Each of a sprayer's eight air spouts swings on a bracket fixed to the machine. Design that bracket; we need 480 a year.

Datum: the swing axis, vertical, with z = 0 on the face that the spout's 50 mm wide knuckle turns on.
- An M10 bolt on the axis clamps the knuckle from above, with a lock nut below that needs a spanner.
- A 6 mm stop pin stands 16 mm from the axis, toward the machine, and must not work loose.
- The machine's vertical face lies 33 mm from the axis at six places. At one of these, on the blower's wall, the face ends in a round edge that crosses the bracket, from 13 mm below z = 0 at one side to 47 mm at the other. At the two top places the bracket stands on the far side of a square tube, whose face is 26.65 mm from the axis and whose top is 35 mm below z = 0.

Spout and hose weigh about 3 kg, centred 91 mm beyond the axis. Allow 3 g for ruts. Expect rain and spray chemicals.

An angle with one bend meets this: a flange for the pivot and a leg for the weld. Mild steel plate of 6.35 mm is laser-cut, bent and painted with whatever it is welded to.

The load is small. 90 N acting 124 mm from the leg gives 11 N m, or 33 MPa in a section 50 × 6.35 mm. The thickness also gives the 6 mm stop pin a full diameter of grip. Its hole is reamed for a press fit, since a laser-cut hole would not hold it.

The hole ends 19 mm from the axis and the bend starts at 20 mm, so the pin stays on flat metal. Bending would draw a hole so near oval, so this one is drilled and reamed after the plate is bent. The leg is 60 mm long. At the top places its inner face laps the tube by 25 mm; elsewhere its outer face has a 47 mm flat to weld. At the blower's round edge, one side of that flat has only 13 mm of plate behind it. The other side's 47 mm is enough: a weld there with a 2 mm throat sees 15 MPa from the 11 N m. The pivot hole is 10.2 mm, close on the bolt to limit shake. The free corners are rounded to 12 mm.

CAD program (build123d, mm):

```python
"""Holder bracket. The swing axis is z; the leg's back lies at +y."""

from build123d import *

PLATE_6 = 6.35
KNUCKLE_W = 50
STOP_R = 16
STOP_D = 6
BRACKET_REACH = 33
BRACKET_LEG = 60
DOWN = (Align.CENTER, Align.CENTER, Align.MAX)
CUT = Mode.SUBTRACT


def folded(corners, radii, thickness):
    """The section of a bent strip. The corners run along one face; the metal lies to their right."""
    with BuildSketch() as section:
        with BuildLine():
            FilletPolyline(*corners, radius=radii)
            offset(amount=thickness, side=Side.RIGHT)
        make_face()
    return section.sketch


r, back = KNUCKLE_W / 2, BRACKET_REACH - PLATE_6
with BuildPart() as bracket:
    with BuildSketch(Plane.YZ):
        add(folded([(back, -BRACKET_LEG), (back, -PLATE_6), (-18, -PLATE_6)], [6.5], PLATE_6))
    extrude(amount=r, both=True)
    fillet(bracket.edges().filter_by(Axis.Z).group_by(Axis.Y)[0], 12)
    Cylinder(10.2 / 2, PLATE_6, align=DOWN, mode=CUT)
    with Locations((0, STOP_R)):
        Cylinder(STOP_D / 2, PLATE_6, align=DOWN, mode=CUT)

result = bracket.part
```
